Each guide shaft of a patient lift needs a support at its lower end. The shaft is 25 mm, with a 20 mm spigot 55 mm long; its shoulder must stand on this support. A plate far above already fixes the shaft's position.

Take the shaft's axis as datum. The front face of a 40 mm wide steel post lies 25 mm ahead of it, with the post's centre 52 mm outboard. Four M6 threads in that face form a pattern 18 mm wide and 30 mm high, centred on the post's width and with its middle 27.5 mm below the shaft's shoulder. The post is part of a welded frame, so expect it to be up to 1 mm out of place.

A rubber ring of 40 mm lies round the shaft on top, and the carriage lands on it with 550 N. Left and right are both needed, 240 in all each year.

The load hangs 52 mm beside the bolts: 550 N × 52 mm = 29 N·m. On four screws 17.5 mm from the pattern's centre that is about 410 N each. With its share of the load itself, the worst one sees about 490 N, which friction holds with a 12 mm washer under each M6 head. The bare head is 10 mm wide and would only just cover its 8 mm hole once the foot has shifted.

The foot is a block round the spigot with an 11 mm flange that laps the front of the post. It is 55 mm high, like the spigot, so the flange is stiff in the loaded direction and bends at only about 5 MPa. I mill it from 6061 flat bar and bore the 20 mm seat.

The welded post decides the bolt holes. They are 8 mm for M6 screws, so the foot can shift 1 mm sideways or in height and settle on the shaft instead of bending it. Fore and aft the holes don't help: a flange that stopped on the post, 25 mm ahead of the axis, would take the shaft's end with it when the post is 1 mm out of place that way. So the back of the flange lies 26 mm ahead of the axis. Once the foot has settled on the shaft, slotted steel shims fill the gap to its post, 0 to 2 mm, and the screws are tightened. An M6 set screw then locks the spigot.

Round the axis the block reaches 21 mm, enough to seat the rubber ring. Top and bottom are alike, so the same piece turned over fits the other side.

The part in CadQuery (millimetres):

```python
"""Shaft foot."""

import cadquery as cq

LEAD_IN = 0.5
FRAME_X = 360
POST = 40
FRONT_Y = 250
GUIDE_X = 308
GUIDE_Y = 255
FOOT_H = 55
FOOT_T = 11
FOOT_GAP = 1  # to a post in its right place; shims of 0 to 2 fill what is there
FOOT_BOLTS = (18, 30)
FOOT_HOLE = 8
GUIDE_SPIGOT = 20

FOOT_FACE, FOOT_BOLT_X, FOOT_R = FRONT_Y - POST / 2 - FOOT_GAP - GUIDE_Y, FRAME_X - GUIDE_X, 21


def shaft_foot_outline():
    end, side = FOOT_BOLT_X + POST / 2, FOOT_BOLT_X - POST / 2 - 7
    return [
        (-FOOT_R, FOOT_FACE - FOOT_T),
        (end, FOOT_FACE - FOOT_T),
        (end, FOOT_FACE),
        (side, FOOT_FACE),
        (side, FOOT_R),
        (-FOOT_R, FOOT_R),
    ]


def make_shaft_foot():
    outline = shaft_foot_outline()
    inner_corner = (*outline[3], 0)
    foot = (
        cq.Workplane("XY", origin=(0, 0, -FOOT_H / 2))
        .polyline(outline)
        .close()
        .moveTo(0, 0)
        .circle(GUIDE_SPIGOT / 2)
        .extrude(FOOT_H)
        .edges("%CIRCLE")
        .chamfer(LEAD_IN)
    )
    foot = (
        foot.edges("|Z and >Y").fillet(20)
        .edges("|Z and <X and <Y").fillet(10)
        .edges("|Z and >X and <Y").fillet(3)
        .edges(cq.selectors.NearestToPointSelector(inner_corner)).fillet(6.5)
    )
    bolts = (
        cq.Workplane("XZ", origin=(FOOT_BOLT_X, FOOT_FACE, 0))
        .rarray(*FOOT_BOLTS, 2, 2)
        .circle(FOOT_HOLE / 2)
        .extrude(FOOT_T)
    )
    side_hole = cq.Workplane("YZ", origin=(-FOOT_R, 0, 0)).circle(6 / 2).extrude(FOOT_R)
    return foot.cut(bolts).cut(side_hole)


result = make_shaft_foot()
```
